This is one sheet of a servo motor's stator core. Ninety sheets make a core 45 mm long, held by its rim in an aluminium body bored to 76.0 mm. It must still be tight at 120 °C, which the body reaches at rated load, and pass on 8.4 N m. Inside turns a ten-pole rotor 46 mm across, which needs 0.5 mm of air all round; the field alternates at up to 500 Hz.

Twelve coils sit on twelve teeth, with a tooth centred on 0°. Their legs lie 25.2 to 33.1 mm from the axis, measured along the tooth, and the winding needle works in a 2.4 mm lane between them. Insulating formers on both ends have saddles 5.4 mm wide on each tooth, and three 1.8 mm pegs on a 71 mm circle at 0, 120 and 240°. At 184° a screw tip reaches 0.4 mm into the body's bore. The stacking fixture must be able to clock the core. We need 1,800,000 a year.

At 500 Hz solid iron would heat up, so the core is cut into 0.5 mm sheets of electrical steel, stamped in a progressive die from strip coated with bonding varnish.

The rim is 76.1 mm. Between 20 and 120 °C the aluminium outgrows it by about 0.087 mm, which leaves 0.013 mm of grip. The body's wall, 2 mm at its thinnest, then still presses with some 0.6 MPa, and at a friction of 0.15 that holds over 30 N m. But that is at nominal size. A bore to H7 may be 0.03 mm wider, and then the core is 0.017 mm loose at 120 °C: the shrink fit alone misses the need. The rim must also be bonded, with a retaining compound rated for 150 °C or more, spread on it before the hot body goes over. Where the fit lets go, the bond is pulled with under 1 MPa, and at only 1 MPa of shear it passes on some 400 N m. The bore is 47 mm for the air gap. Teeth are 5.6 mm wide with parallel flanks, just wider than the saddles. The yoke behind a slot is 3.4 mm at its thinnest, more than the half tooth width whose flux it carries.

Slots open 2.6 mm wide, enough for the needle's lane, between tips 0.8 mm thick at their edge. Three 2 mm holes take the pegs. They lie on tooth centrelines, where the flux parts to both sides. Three round notches, 1.1 mm deep, clock the stack. The one at 184° also clears the screw tip.

The part in CadQuery (millimetres):

```python
"""Stator lamination."""

from math import cos, radians, sin
import cadquery as cq

BORE_D = 76
TEETH = 12
SHEET = 0.5
STATOR_D = BORE_D + 0.1
STATOR_BORE = 47
TOOTH_W, TIP_T, SLOT_OPENING, SHOE_R, YOKE_R, SLOT_R = 5.6, 0.8, 2.6, 24.8, 33.5, 0.3
STACKING_NOTCH_R, STACKING_NOTCH_DEPTH, STACKING_NOTCH_ANGLE = 3, 1.1, 184  # three; one clears the tip of a socket screw
PEG_PCD = 71
PEG_HOLE = 2


def polar(radius, angle):
    return radius * cos(radians(angle)), radius * sin(radians(angle))


def turned(point, angle):
    """A point turned about the origin."""
    c, s = polar(1, angle)
    return point[0] * c - point[1] * s, point[0] * s + point[1] * c


def slot_corners():
    """One slot, about X, from inside the bore round to it again."""
    half_pitch, mouth = 180 / TEETH, SLOT_OPENING / 2
    side = [(STATOR_BORE / 2 - 1, mouth), (STATOR_BORE / 2 + TIP_T, mouth),
            turned((SHOE_R, -TOOTH_W / 2), half_pitch), turned((YOKE_R, -TOOTH_W / 2), half_pitch)]
    return [*side, (YOKE_R / cos(radians(half_pitch)), 0), *[(x, -y) for x, y in side[::-1]]]


slot = (
    cq.Workplane("XY")
    .polyline(slot_corners()).close()
    .extrude(SHEET)
    .edges("|Z").edges("not <X").fillet(SLOT_R)
    .val()
)
slots = (
    cq.Workplane("XY")
    .polarArray(0, 180 / TEETH, 360, TEETH)
    .eachpoint(lambda loc: slot.moved(loc))
)

lamination = (
    cq.Workplane("XY")
    .circle(STATOR_D / 2)
    .circle(STATOR_BORE / 2)
    .extrude(SHEET)
    .polarArray(STATOR_D / 2 + STACKING_NOTCH_R - STACKING_NOTCH_DEPTH, STACKING_NOTCH_ANGLE, 360, 3)
    .circle(STACKING_NOTCH_R)
    .cutBlind(SHEET)
    .polarArray(PEG_PCD / 2, 0, 360, 3)
    .circle(PEG_HOLE / 2)
    .cutBlind(SHEET)
    .cut(slots)
)

result = lamination
```
